Four identical gearmotors move a rolling robot, and each needs a pinion on its output shaft. The mating gear has 56 teeth, module 1.25, 20° pressure angle and a 14 mm face, at 50 mm centres.

The shaft is 12 mm across and runs 13.5 mm from its shoulder to its end. Its key is 4 mm wide and 12 mm long and stands 7.6 mm from the shaft's axis. The end has an M5 thread for a screw with a 15 mm washer. The pinion turns in a round room of 38 mm.

It must carry 20 Nm for 2 s at a time, in both directions, and 6.4 Nm lasting. The gear is hardened steel. Eight a year, all the same.

Centres and module settle the teeth: 2 × 50 / 1.25 − 56 = 24. The tip diameter is 32.5 mm, which leaves 2.75 mm to the room all round.

At 20 Nm the teeth carry 20 / 0.015 = 1.33 kN. Over a 14 mm face that is about 225 MPa in the roots, reversing, so I choose 16MnCr5 and case-harden it: a hard flank over a tough core. The blank is turned, hobbed and broached before hardening, and the bore is ground afterwards to 12.02 mm.

The 14 mm length covers the whole gear face and stands 0.5 mm beyond the shaft's end, so the washer clamps the pinion and not the shaft. The keyway runs right through, as a broach needs, and reaches 7.8 mm from the axis; 5.4 mm of steel remains between its corners and the tooth roots. One end of the bore is chamfered to start on the shaft. The teeth are cut 0.06 mm thin for backlash.

The part in CadQuery (millimetres):

```python
"""Pinion."""

import math
import cadquery as cq

MODULE = 1.25
PINION_TEETH = 24
FACE_W = 14
BACKLASH = 0.06
OUTPUT_D = 12
KEY_W = 4
KEYWAY_TOP = 7.8
LEAD_IN = 0.5
SLIP = 0.02


def polar(radius, angle):
    return radius * math.cos(math.radians(angle)), radius * math.sin(math.radians(angle))


def gear_outline(teeth):
    """Involute teeth of 20 degrees with a round root; one tooth points along +x."""
    pitch_r, pressure = MODULE * teeth / 2, math.radians(20)
    base_r, root_r, tip_r = pitch_r * math.cos(pressure), pitch_r - 1.25 * MODULE, pitch_r + MODULE
    start_r = max(base_r, root_r + 0.35 * MODULE)
    involute = lambda a: math.tan(a) - a
    half = lambda r: math.degrees((math.pi * MODULE / 2 - BACKLASH) / (2 * pitch_r) + involute(pressure) - involute(math.acos(base_r / r)))
    radii, step = [start_r + (tip_r - start_r) * (k / 4) ** 1.5 for k in range(5)], 360 / teeth
    outline = cq.Workplane("XY").moveTo(*polar(start_r, -half(start_r)))
    for a in (k * step for k in range(teeth)):
        outline = (
            outline
            .spline([polar(r, a - half(r)) for r in radii[1:]], includeCurrent=True)
            .threePointArc(polar(tip_r, a), polar(tip_r, a + half(tip_r)))
            .spline([polar(r, a + half(r)) for r in radii[-2::-1]], includeCurrent=True)
            .threePointArc(polar(root_r, a + step / 2), polar(start_r, a + step - half(start_r)))
        )
    return outline.close()


keyway = cq.Workplane("XY").box(KEYWAY_TOP, KEY_W, FACE_W, centered=(False, True, False))

pinion = (
    gear_outline(PINION_TEETH)
    .extrude(FACE_W)
    .faces(">Z")
    .workplane(origin=(0, 0, FACE_W))
    .cskHole(OUTPUT_D + SLIP, OUTPUT_D + SLIP + 2 * LEAD_IN, 90)
    .cut(keyway)
)

result = pinion
```
